Needed: 300,000 gears a year, each to turn the solid wheel axle of a small indoor toy.

The datum is the inboard end of the axle's seat, outboard positive.

- Axle: 2 mm steel. The seat is a knurled band 2.6 mm across, from 0 to 2.0 mm. The gear comes on from the outboard end, over another knurl that stands slightly proud of the 2 mm shaft and must stay undamaged.
- Driving gear: PA6, module 0.4, 20°, 10 teeth, profile shift +0.4, centres 9.6 mm away. Its teeth cover the whole width from -0.7 to 2.7 mm.
- That gear's larger row may come to -0.75 mm.
- A case wall stands at 2.9 mm; the teeth must not rub on it.
- The trough round the gear has a radius of 8.1 mm.
- Second-stage ratio: 3.8 to 1.
- Torque at stall: 20 mN·m, both ways.
- The axial position must come from the part itself, without a gauge.

Ratio and centres give 38 teeth. A shift of -0.4 matches the driving gear, and the teeth are thinned by 0.08 mm for backlash. The outside is 15.7 mm, which clears the trough by 0.26 mm all round.

The bore has two steps. The first 2.0 mm are 2.56 mm wide and press on the 2.6 mm band with 0.04 mm of interference, while the knurl takes the torque. The rest is 2.2 mm, so it slides over the shaft's outer knurl without scraping it. The step between them stops on the band's end and sets the position.

Teeth 2.2 mm wide carry 20 / 7.6 = 2.6 N at stall. A boss 4.4 mm across and 0.5 mm high meets the case wall first, with 0.2 mm of play, and keeps the teeth off it.

Acetal is moulded to shape: it is slippery, holds a press fit and suits a PA6 partner. The gate sits on the plain face, which touches nothing.

CAD program (build123d, mm):

```python
"""Axle gear. It passes freely over the shaft's outer knurl, and the step in its bore stops on the axle's band. Its boss keeps the teeth off the case."""

import math
from build123d import *

DRAFT = 0.7
AXLE_D = 2
GEAR_SEAT_D, GEAR_SEAT_LONG = 2.6, 2  # upset band under the axle gear
GRIP = 0.04
RUN = 0.2
MODULE = 0.4
LARGE = 38
SHIFT = 0.4
BACKLASH = 0.08
AXLE_GEAR_WIDE = 2.2
GEAR_HUB_D = 4.4
THRUST_BOSS = 0.5


def post(at, d, root, tip):
    """A boss or cored hole, d across at its tip and drafted toward its root."""
    with BuildPart() as part:
        with BuildSketch(Plane.XZ):
            Polygon((0, root), (d / 2 + abs(tip - root) * math.tan(math.radians(DRAFT)), root), (d / 2, tip), (0, tip), align=None)
        revolve(axis=Axis.Z)
    return part.part.moved(Pos(*at))


def teeth(count, shift, thinner=0):
    """An involute spur gear's outline at 20 degrees, one tooth on x."""
    pitch, angle = MODULE * count / 2, math.radians(20)
    base, root, tip = pitch * math.cos(angle), pitch + MODULE * (shift - 1.25), pitch + MODULE * (shift + 1)
    involute = lambda a: math.tan(a) - a
    half = lambda r: (math.pi / 2 + 2 * shift * math.tan(angle)) / count - thinner / 2 / pitch + involute(angle) - involute(math.acos(min(base / r, 1)))
    at = lambda r, a: (r * math.cos(a), r * math.sin(a))
    start = max(base, root)
    with BuildSketch() as outline:
        with BuildLine():
            for k in range(count):
                a, step = 2 * math.pi * k / count, 2 * math.pi / count
                for side in (-1, 1):
                    ThreePointArc(*[at(r, a + side * half(r)) for r in (start, start + 0.45 * (tip - start), tip)])
                    Line(at(root, a + side * half(start)), at(start, a + side * half(start)))
                RadiusArc(at(tip, a - half(tip)), at(tip, a + half(tip)), -tip)
                RadiusArc(at(root, a + half(start)), at(root, a + step - half(start)), -root)
        make_face()
    return outline.sketch


def bore(d, z0, z1):
    """A bore with a lead-in at z0."""
    lead = math.copysign(0.25, z1 - z0)
    with BuildPart() as part:
        with BuildSketch(Plane.XZ):
            Polygon((0, z0), (d / 2 + 0.2, z0), (d / 2, z0 + lead), (d / 2, z1), (0, z1), align=None)
        revolve(axis=Axis.Z)
    return part.part


with BuildPart() as part:
    extrude(teeth(LARGE, -SHIFT, BACKLASH), amount=AXLE_GEAR_WIDE)
    add(post((0, 0), GEAR_HUB_D, AXLE_GEAR_WIDE, AXLE_GEAR_WIDE + THRUST_BOSS))
    add([bore(GEAR_SEAT_D - GRIP, 0, GEAR_SEAT_LONG), bore(AXLE_D + RUN, 0, AXLE_GEAR_WIDE + THRUST_BOSS)], mode=Mode.SUBTRACT)

result = part.part
```
